In a survey boat, a sonar transducer looks down through an open well in a hollow polyethylene hull with 3.2 mm walls, and this part is the wall that keeps the river out of that hull. A 67 mm hole passes through deck and bottom on one vertical axis; the deck's upper face rises to 120.8 mm above the keel there, and the bottom slopes up on each side of a narrow flat. A clamp 54 mm in diameter hangs on the same axis and may shift 2.3 mm sideways as the hull warms, without touching. The joints at deck and bottom must be watertight for good, and nothing may stand out into the stream below. 150 are needed a year.

Only polyethylene welds to a polyethylene hull, so the liner is HDPE, turned from heavy-wall pipe. Its outside is 67 mm, to fill the hole. A 61 mm bore leaves the clamp 3.5 mm all round, against the 2.3 mm that it may shift, and a 3 mm wall that is close to what it is welded to.

A rim 72 mm across and 1.5 mm high rests on the deck. It sets the depth during welding and gives the bead an edge to run along. The mouth has a 1 mm chamfer inside, which guides the clamp in.

The lower end can't be square, because the hull's bottom slopes up to each side. The hole's lower edge is first bevelled from outside, nearly through the hull's 3.2 mm wall, which leaves a vee against the liner; a bead in the bare corner would be routed away, and the joint would leak. The liner is left long, welded with the bead filling the vee, and then routed flush with the bottom, bead and all, so the weld stays whole in the vee and the water passes the transducer without a step.

The model, in CadQuery:

```python
"""Well liner. Its lower end is trimmed flush with the hull's bottom, so that the stream passes the transducer unbroken."""

import math
import cadquery as cq

WATERLINE = ((-0.01, 60, 60), (0.2, 74, 73), (0.48, 73, 82), (0.7, 68, 59), (0.88, 63, 31), (0.97, 52, 19), (1, 26, 15), (1, 0, 0))
LINES = ((0, 970, 0.3, 0.6), (0, 1020, 0.5, 0.8), (13, 1085, 1, 1.1), (10, 1085, 1.06, 1.15), (20, 1085, 0.96, 1.2),
         (58, 1142, 0.99, 0.75), (110, 1215, 1, -0.25), (160, 1204, 1, -0.1))
WELL_X, WELL_D, WELL_BORE, WELL_H, WELL_RIM_D, WELL_RIM_H = 796, 67, 61, 120.8, 72, 1.5
CHAMFER = 0.5
SPARE = 5  # length of liner below the keel, before trimming
PATCH_U, PATCH_V, STEPS = (0, 0.5), (0.4, 0.7), 30  # part of the hull's side around the well: upwards, forwards


def bernstein(n, t):
    return [math.comb(n, i) * t**i * (1 - t) ** (n - i) for i in range(n + 1)]


def side(sign):
    """Port (1) or starboard (-1) patch of the hull's Bezier surface, with the well at the origin."""
    net = [[(share * stem, beam * (full + (fine - full) * fineness), z) for share, full, fine in WATERLINE] for z, stem, beam, fineness in LINES]
    net = [[(-10, *row[0][1:]), *row[1:]] for row in net]

    def point(u, v):
        across, along = bernstein(len(net) - 1, u), bernstein(len(net[0]) - 1, v)
        x, y, z = (sum(a * b * p[k] for a, row in zip(across, net) for b, p in zip(along, row)) for k in range(3))
        return cq.Vector(x - WELL_X, sign * y, z)

    us, vs = ([a + (b - a) * i / STEPS for i in range(STEPS + 1)] for a, b in (PATCH_U, PATCH_V))
    return cq.Face.makeSplineApprox([[point(u, v) for v in vs] for u in us], tol=1e-3, minDeg=3, maxDeg=8)


def fair_body():
    """Bottom of the hull around the well: two mirrored patches, a flat keel, and walls to close them."""
    port, starboard = side(1), side(-1)
    rims = sorted(zip(port.Edges(), starboard.Edges()), key=lambda pair: pair[0].Center().z)
    (left, right), *others = rims
    keel = cq.Face.makeFromWires(cq.Wire.assembleEdges([
        left,
        cq.Edge.makeLine(left.endPoint(), right.endPoint()),
        right,
        cq.Edge.makeLine(right.startPoint(), left.startPoint()),
    ]))
    walls = [cq.Face.makeRuledSurface(a, b) for a, b in others]
    return cq.Solid.makeSolid(cq.Shell.makeShell([port, starboard, keel, *walls]))


proud = (
    cq.Workplane("XY", origin=(0, 0, -2 * SPARE))
    .circle(WELL_RIM_D / 2)
    .extrude(2 * SPARE + 20)
    .cut(cq.Workplane(obj=fair_body()))
)
liner = (
    cq.Workplane("XY", origin=(0, 0, -SPARE))
    .circle(WELL_D / 2)
    .extrude(SPARE + WELL_H)
    .faces(">Z")
    .workplane()
    .circle(WELL_RIM_D / 2)
    .extrude(WELL_RIM_H)
    .faces(">Z")
    .edges()
    .chamfer(CHAMFER)
    .faces(">Z")
    .workplane()
    .hole(WELL_BORE)
    .faces(">Z")
    .edges(cq.selectors.RadiusNthSelector(0))
    .chamfer(2 * CHAMFER)
    .cut(proud)
)

result = liner
```
